Small marker lamps shine through the side of a robot's cover. Each needs a fixed seat, held off the steel post behind it.

1. Datum: the post's outer face, the middle of its 30 mm width, and the lamp's axis, which is square to that face.
2. The lamp seats 43 mm out from the post, facing away from it.
3. Its body is 46 mm wide and 22 mm high. An M10 x 1 stud reaches 11 mm back and takes a nut 14 mm across flats.
4. A plug enters the stud's end from behind.
5. A solid corner block of the frame, 32 mm square, sits on the post. Its underside is 28 mm above the lamp's axis.
6. The lamp weighs 18 g. The post is a weldable steel tube with 2 mm walls and corners of 3 mm radius.
7. Indoor use, 2,000 a year.

With 18 g to carry, reach and access matter more than strength. An angle of 2 mm S235 with one fold is the least that puts a flat seat 43 mm from the post. It is laser-cut, folded and welded on by the end of its shelf.

The shelf runs 16 mm above the lamp's axis. That leaves the space behind and below the stud open for nut and plug, and the shelf's top is still 10 mm under the frame's corner block. The nut's corners reach 8 mm from the axis, while the inside of the bend begins at 14 mm, so the nut sits on flat metal.

The angle is 22 mm wide, so its end stands on the flat of the post, which is 24 mm wide between the rounded corners. With only 1 mm of flat left on each side, the weld runs along the shelf's top and underside. Its seat ends 11 mm below the axis, level with the lamp's body, and has a 10.5 mm hole for the stud.

The part in CadQuery (millimetres):

```python
"""Lamp bracket. The origin is the lamp's seat."""

import cadquery as cq

HALF_W = 285
HALF_L = 439
PAD_X = 205
FRAME_TUBE = (30, 2, 3)
SHEET = 2
BEAM_Y = 417

FRAME_OUT, SIDE_LAMP_X = PAD_X + FRAME_TUBE[0] / 2, HALF_W - HALF_L + BEAM_Y

bracket = (
    cq.Workplane("YZ")
    .moveTo(FRAME_OUT - SIDE_LAMP_X, 16)
    .lineTo(-2 * SHEET, 16)
    .tangentArcPoint((SHEET, -SHEET))
    .lineTo(-SHEET, -11)
    .lineTo(0, -11)
    .lineTo(0, 16 - SHEET)
    .tangentArcPoint((-2 * SHEET, 2 * SHEET))
    .lineTo(FRAME_OUT - SIDE_LAMP_X, 16 + SHEET)
    .close()
    .extrude(11, both=True)
)
bracket = bracket.cut(cq.Workplane("XZ").circle(10.5 / 2).extrude(SHEET))

result = bracket
```
